A toy submarine with a flooded hull needs lift close under its deck, so that it stays upright. Two equal floats give part of it.

- Each lifts at least 8 g in fresh water, down to 0.9 m, for the life of the toy.
- The first is stuck to the flat deck side of a larger float, in a tower room about 40 mm long, 21 mm wide and 12.5 mm deep.
- The second lies across the stern. There it goes between pairs of shelves with 12.1 mm between their faces, and between two end webs 38.1 mm apart. The shelves are 8 to 10 mm wide and overlap its ends by 3 to 4 mm.
- One shape serves both places; 200,000 are needed a year.

The stern shelves settle two sizes: 12 mm thick and 38 mm long, each 0.1 mm less than its gap. The tower allows 21 mm of width, and I take 20. That gives 38 × 20 × 12 mm, about 9.0 mL with the corners off, so it lifts more than 8 g after its own small weight.

The foam must be closed-cell, as an open one would soak and lose its lift. The pressure at 0.9 m is only 8.8 kPa. A plain slab needs no mould: it is cut from 12 mm sheet with a steel-rule die, and the sheet's own faces serve for gluing. The corners have a 3 mm radius, round which the cutting rule can be bent. The shape is the same both ways up, so it can't be fitted wrongly.

The part in FreeCAD (millimetres):

```python
"""Small float."""

import math

import FreeCAD as App
import Part
from FreeCAD import Vector

FLOAT_T = 12
SMALL_FLOAT = (38, 20)


def oblong(length, width, radius, z):
    """A rectangle with round corners about the Z axis."""
    x, y = length / 2, width / 2
    cx, cy = x - radius, y - radius
    m = radius * math.sqrt(0.5)
    edges = [
        Part.LineSegment(Vector(x, -cy, z), Vector(x, cy, z)),
        Part.Arc(Vector(x, cy, z), Vector(cx + m, cy + m, z), Vector(cx, y, z)),
        Part.LineSegment(Vector(cx, y, z), Vector(-cx, y, z)),
        Part.Arc(Vector(-cx, y, z), Vector(-cx - m, cy + m, z), Vector(-x, cy, z)),
        Part.LineSegment(Vector(-x, cy, z), Vector(-x, -cy, z)),
        Part.Arc(Vector(-x, -cy, z), Vector(-cx - m, -cy - m, z), Vector(-cx, -y, z)),
        Part.LineSegment(Vector(-cx, -y, z), Vector(cx, -y, z)),
        Part.Arc(Vector(cx, -y, z), Vector(cx + m, -cy - m, z), Vector(x, -cy, z)),
    ]
    return Part.Face(Part.Wire([e.toShape() for e in edges]))


part = oblong(*SMALL_FLOAT, 3, 0).extrude(Vector(0, 0, FLOAT_T))

result = part
Part.show(result)
```
